Four places in a prosthetic hand need the same bearing, so that a workshop stocks only one. Every seat is a 7 mm bore.

- Pinion shaft: 4.94 mm journal in an aluminium wall 9.5 mm thick. A pinion and an end washer turn 9.7 mm apart on either side.
- Finger pair, two bearings: 4.96 mm fixed axle. Each starts at a finger's outer face, passes through the 7 mm finger and must enter the steel gear hub behind it, so that it lines the two up.
- Thumb: 4.96 mm fixed axle in a hub 12 mm long.
- Load: up to 1.4 kN on one bearing at full grip, with slow swinging.
- Greased at assembly; sweat may reach it.
- 4,000 a year.

Slow swinging under high load suits a plain bush, and a 7 mm seat round a 5 mm axle leaves a wall of only 1 mm. I choose phosphor bronze, turned and reamed in one chucking so that bore and outside are concentric, then faced to length.

The length is 9.5 mm. It fills the pinion's wall and stays inside the 9.7 mm between the turning parts. In a finger it leaves 2.5 mm in the gear hub, enough to line the two up. With the chamfers off, 1,400 N / (5 × 8.9) = 31 MPa.

The outside is 7.03 mm for a press fit. Pressing closes the bore, so it is reamed to 5.02 mm and should end near 5.00, with about 0.04 mm of play on the axles. Chamfers of 0.3 mm at both ends lead it in from either side.

The part in build123d (millimetres):

```python
"""Pivot bush."""

from build123d import *

PRESS = 0.03
LEAD = 0.3
CLOSE_IN = 0.02  # a bush's bore is reamed so much over size, and closes when it is pressed in
AXLE_D = 5
BUSH_D = 7
BUSH_L = 9.5


def turned(*corners, mode=Mode.ADD):
    """Revolves a section of corners (r, z) or (r, z, chamfer) about z."""
    points, section = [Vector(c[:2]) for c in corners], []
    for k, (corner, p) in enumerate(zip(corners, points)):
        neighbours = (points[k - 1], points[(k + 1) % len(points)])
        section += [p + (q - p).normalized() * corner[2] for q in neighbours] if len(corner) > 2 else [p]
    revolve(Plane.XZ * Face(Wire.make_polygon(section)), Axis.Z, mode=mode)


bore = AXLE_D + CLOSE_IN
outside = BUSH_D + PRESS
length = BUSH_L
edge = LEAD

with BuildPart() as part:
    turned((bore / 2, 0, edge), (outside / 2, 0, edge), (outside / 2, length, edge), (bore / 2, length, edge))

result = part.part
```
